The scrub head's rear brush throws wet grit backward, and a tray behind catches it. Something must bridge the gap between them. That is your part.

Distances are forward of the rear axle and up from the floor. Brush: 205 mm in diameter, centre at 415 and 102.5. Tray: front wall from 254.5 to 256, rim at 104; it slides out sideways, and its tall end wall reaches forward to 247. The head's two end plates stand 920 mm apart and offer metal to weld to from 262 to 309.

The load is only grit and water, but the part must not sag onto the tray or touch the brush. Constantly wet. 500 a year.

This is a plain strip, 920 x 68 mm, welded at both ends to the head's end plates and sloping down toward the tray.

Its upper edge is at 311 forward and 140 up, which leaves about 6 mm to the brush at the nearest corner. The lower edge is at 250 and 110. Grit therefore falls 4.5 mm inside the tray's front wall, while the tray's end wall still slides past with 3 mm to spare. The fall is 30 mm in 61 mm, about 26°; whether wet dust slides at that angle needs a trial.

Thickness comes from sag. In 3.04 mm steel the strip weighs 1.5 kg and sags about 0.8 mm between its welds. Half the thickness would sag four times as much, 3.2 mm, and use up most of the gap above the tray's rim.

S235 welds easily to the end plates and is painted with the head. Laser-cut, no bends, no holes.

CAD program (build123d, mm):

```python
"""Debris ramp, drawn flat and not in its place on the machine.

The origin is the middle of the upper edge, on the top face; x runs across the machine, y down the slope to the tray, z through the steel to the underside."""

import math
from build123d import *

def box_corners(u0, u1, v0, v1, r=0):
    return [(u0, v0, r), (u1, v0, r), (u1, v1, r), (u0, v1, r)]


GAUGE_11 = 3.04
HOOD_HALF = 460
DEBRIS_RAMP = [(311, 140), (250, 110)]


def outline(corners):
    """A closed wire through corners (u, v) or (u, v, radius)."""
    points, bends = [Vector(c[0], c[1]) for c in corners], []
    for k, (p, c) in enumerate(zip(points, corners)):
        r = c[2] if len(c) > 2 else 0
        a, b = (points[k - 1] - p).normalized(), (points[(k + 1) % len(points)] - p).normalized()
        half = math.radians(a.get_angle(b)) / 2
        bends.append((p + a * (r / math.tan(half)), p + (a + b).normalized() * (r / math.sin(half) - r), p + b * (r / math.tan(half))) if r else (p,))
    edges = []
    for this, following in zip(bends, bends[1:] + bends[:1]):
        if len(this) > 1:
            edges.append(Edge.make_three_point_arc(*this))
        if (following[0] - this[-1]).length > 1e-6:
            edges.append(Edge.make_line(this[-1], following[0]))
    return Wire(edges)


def shape(corners, plane=Plane.XY):
    """The face inside an outline, with the plane's normal."""
    return plane * Face(outline(corners if turning(corners) > 0 else corners[::-1]))


def turning(corners):
    return math.copysign(1, sum(a[0] * b[1] - b[0] * a[1] for a, b in zip(corners, [*corners[1:], corners[0]])))


RAMP_WAY = Vector(0, *DEBRIS_RAMP[1]) - Vector(0, *DEBRIS_RAMP[0])

with BuildPart() as ramp:
    extrude(shape(box_corners(-HOOD_HALF, HOOD_HALF, 0, RAMP_WAY.length)), GAUGE_11)

result = ramp.part
```
